Large slotted screws are turned with this blade, which folds into a pocket tool's handle; 300,000 a year. Datum: its pivot, tip toward +x, the handle's floor toward +y when shut.

- Tip 1 × 5.5 mm to ISO 2380, torque 1 N m.
- Tip at least 20 mm beyond the handle, which ends 10 mm behind the pivot.
- Post Ø4.97; 3.1 mm of width is free, next to the handle's wall.
- Shut, it leans 6° toward the floor. The bend between wall and floor starts 4.7 mm from the pivot axis and runs to 25 mm ahead of it. The floor is open from 20 to 36.5 mm.
- Opens 188°. A 1 mm spring tongue rests 5 mm from the axis, shut and open, lifting 0.5 mm between. Its end, 1.6 mm past the pivot, is the open stop.
- A fingernail reaches it 12 to 30 mm from the pivot, at a rim 8.5 mm away on the -y side.

At 35 mm long the driver reaches 25 mm past the handle and still fits the floor's opening when shut.

I blank it from 3 mm 420 stainless, which uses the free width, and harden it to 52 HRC. Both faces are then ground at 7° down to the 1 mm tip. The torque gives about 1,000 / (0.295 × 5.5 × 1²) = 620 MPa in shear there, against roughly 800 at yield. Behind the tip the section thickens quickly.

The shank is 5.5 mm wide like the tip, but has a waist on the floor side. At x = 24 the full width would lie 5.2 mm from the axis line when shut, inside the bend; the waist brings it to 4.5.

Two flats on the round tang give the spring tongue its rests. A shoulder meets the tongue's end just past straight, so that pushing on a screw keeps the driver open. A hooked lug under the rim takes the nail.

CAD program (OpenSCAD, mm):

```openscad
// Flat driver.

$fn = 96;

THROUGH = 18;  // length of a cut that runs right through
REAR_Y = 8.5;
PLAY = 0.1;
TOOL_BORE = 5.1;
SHEET = 1;
FLOOR = 15.7;
BRIDGE_BACK = 11;
TONGUE_L = 13.2;
TONGUE_ANGLE = 6;
DRIVER_T = 3;
CAM_R = 5.5;
CAM_FLAT = 5;
SPINE = -6;
TOOL_SWING = 182 + TONGUE_ANGLE;  // an open tool stands 2 degrees past straight, so that a push holds it on its stop
SHOULDER = TONGUE_L + PLAY / 2 - BRIDGE_BACK * cos(TONGUE_ANGLE) - (FLOOR - SHEET - REAR_Y) * sin(TONGUE_ANGLE);
TOOL_NECK = [[3.6, CAM_FLAT, 2], [0, CAM_FLAT]];
TOOL_STOP = [[0, -CAM_FLAT], [SHOULDER, -CAM_FLAT], [SHOULDER, -6.3, 0.2]];
LUG = [[-4.5, 0.5, 2], [0, 0, 0.6], [0, 1.4, 0.6], [-1.6, 1.8, 1]];  // a hook for the nail
LUG_FOOT = -8;
LUG_SUNK = 0.8;

// The corners of a nail lug that ends at x, just under the rim of the handle.
function lug(x, down_to = SPINE) =
    let (top = (LUG_SUNK - REAR_Y - x * sin(TONGUE_ANGLE)) / cos(TONGUE_ANGLE))
    [
        [x + LUG_FOOT, SPINE, 3],
        for (p = LUG) [x + p[0], top + p[1], p[2]],
        [x + LUG[len(LUG) - 1][0], down_to, 0.9]
    ];

FLAT_L = 35;
SHANK = 2.75;
FLAT_TIP_T = 1;
FLAT_TAPER = 7;
SHANK_ROOT = [12, SHANK, 6];
FLAT_WAIST = [24, 2, 10];  // the waist clears the bend of the channel
FLAT_OUTLINE = concat(
    lug(18.5, -SHANK),
    [[FLAT_L, -SHANK], [FLAT_L, SHANK], FLAT_WAIST, SHANK_ROOT]
);
FLAT_BEVELS = [for (side = [1, -1]) [(DRIVER_T + side * FLAT_TIP_T) / 2, side * FLAT_TAPER]];

// The points of an arc of radius r that rounds a corner.
function rounded(before, corner, after, r) =
    let (
        heading = atan2(corner[1] - before[1], corner[0] - before[0]),
        next = atan2(after[1] - corner[1], after[0] - corner[0]),
        turn = atan2(sin(next - heading), cos(next - heading)),
        side = sign(turn),
        setback = r * tan(abs(turn) / 2),
        start = [corner[0], corner[1]] - setback * [cos(heading), sin(heading)],
        centre = start + side * r * [-sin(heading), cos(heading)],
        steps = max(2, ceil($fn * abs(turn) / 360))
    )
    [
        for (i = [0 : steps])
            let (a = heading + turn * i / steps)
            centre + side * r * [sin(a), -cos(a)]
    ];

// A closed outline; a third number rounds a corner.
module outline(corners) {
    n = len(corners);
    polygon([
        for (i = [0 : n - 1])
            let (p = corners[i])
            each len(p) > 2
                ? rounded(corners[(i + n - 1) % n], p, corners[(i + 1) % n], p[2])
                : [p]
    ]);
}

function turned(corners, angle) =
    let (c = cos(angle), s = sin(angle))
    [for (p = corners) [p[0] * c - p[1] * s, p[0] * s + p[1] * c, if (len(p) > 2) p[2]]];

// A round tang with a flat toward each of these directions.
module cam(radius, flat, angles) {
    difference() {
        circle(r = radius);
        for (angle = angles)
            rotate(angle)
                translate([flat, -radius])
                    square([THROUGH, 2 * radius]);
    }
}

// The wedge that the grinding wheel takes off.
module bevel(x, z, angle, past = 0.5) {
    run = THROUGH * cos(angle);
    rise = THROUGH * sin(angle);
    rotate([90, 0, 0])
        linear_extrude(height = 2 * THROUGH, center = true)
            polygon([
                [x + past, z - past * rise / run],
                [x - run, z + rise],
                [x + past, z + sign(angle) * THROUGH]
            ]);
}

// A small tool on its cam: the back spring lies on one flat when it is shut, and on the other when it is open.
past = TOOL_SWING - 180;
corners = concat([TOOL_NECK[1]], turned(TOOL_STOP, past), FLAT_OUTLINE, [TOOL_NECK[0]]);

difference() {
    linear_extrude(height = DRIVER_T)
        difference() {
            union() {
                cam(CAM_R, CAM_FLAT, [90, past - 90]);
                outline(corners);
            }
            circle(d = TOOL_BORE);
        }
    for (b = FLAT_BEVELS)
        bevel(FLAT_L, b[0], b[1]);
}
```
